Each of an engine's two cylinders blows its exhaust straight up through a plastic cowl. This piece takes the gas past the cowl.

Measure from the underside of its flange, upward. The flange is stainless, 3 mm thick, with a 28.2 mm hole that holds your piece. Below it are a gasket with a 26 mm bore and an engine port of 24 mm. The cowl's outer face lies 47 mm up and has a 54 mm hole on the same axis. The gas must leave above that face.

The metal reaches 350 °C and shakes with the engine; rain and spray fall on it. Two per drone make 240 a year.

A straight piece of tube is all this needs, sawn to length and tumbled to take off the burrs. Stainless 304 stands 350 °C and rain without a coating, and welds readily to a stainless flange.

The flange's hole sets the outside at 28 mm. With a 1 mm wall the bore is 26 mm, the same as the gasket's and wider than the 24 mm port, so no edge stands in the gas.

At 50 mm long it ends 3 mm above the cowl, enough to carry the gas out without a long lever on the weld. The cowl's hole leaves 13 mm of air all round. Whether that keeps the plastic cool enough must be tested with the engine at full load.

CAD program (build123d, mm):

```python
"""Exhaust pipe."""

import math
from build123d import *

EXHAUST_D = 28
EXHAUST_WALL = 1
EXHAUST_L = 50
PITCH = {2.5: 0.45, 3: 0.5, 4: 0.7, 5: 0.8, 6: 1, 8: 1.25, 10: 1.5}
CUT = Mode.SUBTRACT
UP = (0, 0, 1)


def facing(at, up=UP):
    """A place whose z axis points along up."""
    return Plane(at, z_dir=up).location


def outline(corners):
    """A flat face through (u, v) or (u, v, radius) corners."""
    with BuildSketch(mode=Mode.PRIVATE) as shape:
        Polygon(*[c[:2] for c in corners], align=None)
        for u, v, r in (c for c in corners if len(c) > 2 and c[2]):
            fillet(shape.vertices().sort_by_distance((u, v, 0))[0], r)
    return shape.sketch


def revolved(profile):
    """The solid that (radius, z) corners sweep about the z axis."""
    return Solid.revolve((Plane.XZ * outline(profile)).face(), 360, Axis.Z)


def turned(profile, at=Location(), mode=Mode.ADD):
    add(at * revolved(profile), mode=mode)


def pilot_depth(hole):
    return hole.depth + 3 * PITCH[hole.d]


def drilled(holes):
    for hole in holes:
        r, profile = hole.d / 2, [(0, -0.5), (hole.d / 2, -0.5), (hole.d / 2, hole.depth)]
        if hole.kind == "blind tapped":
            r -= PITCH[hole.d] / 2
            profile += [(r, hole.depth), (r, pilot_depth(hole))]
        point = r / math.tan(math.radians(59)) if hole.kind.startswith("blind") else 0
        turned([*profile, (0, profile[-1][1] + point)], facing(hole.at, hole.along), CUT)


d = EXHAUST_D
wall = EXHAUST_WALL
length = EXHAUST_L
holes = ()

with BuildPart() as part:
    with BuildSketch():
        Circle(d / 2)
        Circle(d / 2 - wall, mode=CUT)
    extrude(amount=length)
    drilled(holes)

result = part.part
```
